A closed trim tank lies across the bow of a submarine that dives to 300 m. Its body is a steel tube, 200 mm outside with a 5 mm wall. Each end needs a head.

What the head has to do:
- close the tube's end by a weld that can be made from outside;
- stand 3.0 MPa of sea pressure from outside, with only air at surface pressure within;
- stay within 100 mm of the tube's end, because a battery pod lies beyond;
- live in sea water, painted on the outside only.

No pipe or fitting goes through it. We need two a year, and can't pay for a press die.

A flat disc is the simplest end, but at 5 mm even a clamped one would see 0.75 × 3.0 × 95² / 5² = 812 MPa. A dished head carries the pressure mostly as compression in its wall.

It is spun from S355, which needs only a simple former for two pieces. The crown's radius is 140 mm, so its stress is 3.0 × 140 / (2 × 5) = 42 MPa. A knuckle of 40 mm leads the crown into the rim without a sharp corner.

The rim ends in a straight skirt of 15 mm. Its diameter and its 5 mm wall are the tube's own, so the two edges meet squarely for a butt weld, and the weld stays away from the knuckle. The whole head is 75 mm high, which leaves 25 mm of the room unused.

The part in CadQuery (millimetres):

```python
"""Bow tank head."""

import math
import cadquery as cq

d, depth, knuckle, skirt, wall = 200, 60, 40, 15, 5


def polar(r, degrees, x=0, z=0):
    return x + r * math.cos(math.radians(degrees)), z + r * math.sin(math.radians(degrees))


def crown():
    """The radius of a torispherical head's crown, and the angle at which the knuckle begins."""
    flat = d / 2 - knuckle
    radius = (flat ** 2 + depth ** 2 - knuckle ** 2) / (2 * (depth - knuckle))
    return radius, math.asin(flat / (radius - knuckle))


def dished():
    """A head with its rim on z = 0."""
    radius, angle = crown()
    flat, centre = d / 2 - knuckle, skirt + depth - radius
    edge = 90 - math.degrees(angle)
    middle = (90 + edge) / 2
    return (
        cq.Workplane("XZ")
        .moveTo(d / 2, 0)
        .lineTo(d / 2, skirt)
        .threePointArc(polar(knuckle, edge / 2, flat, skirt), polar(radius, edge, 0, centre))
        .threePointArc(polar(radius, middle, 0, centre), (0, skirt + depth))
        .lineTo(0, skirt + depth - wall)
        .threePointArc(polar(radius - wall, middle, 0, centre), polar(radius - wall, edge, 0, centre))
        .threePointArc(polar(knuckle - wall, edge / 2, flat, skirt), (d / 2 - wall, skirt))
        .lineTo(d / 2 - wall, 0)
        .close()
        .revolve(360, (0, 0, 0), (0, 1, 0))
    )


result = dished()
```
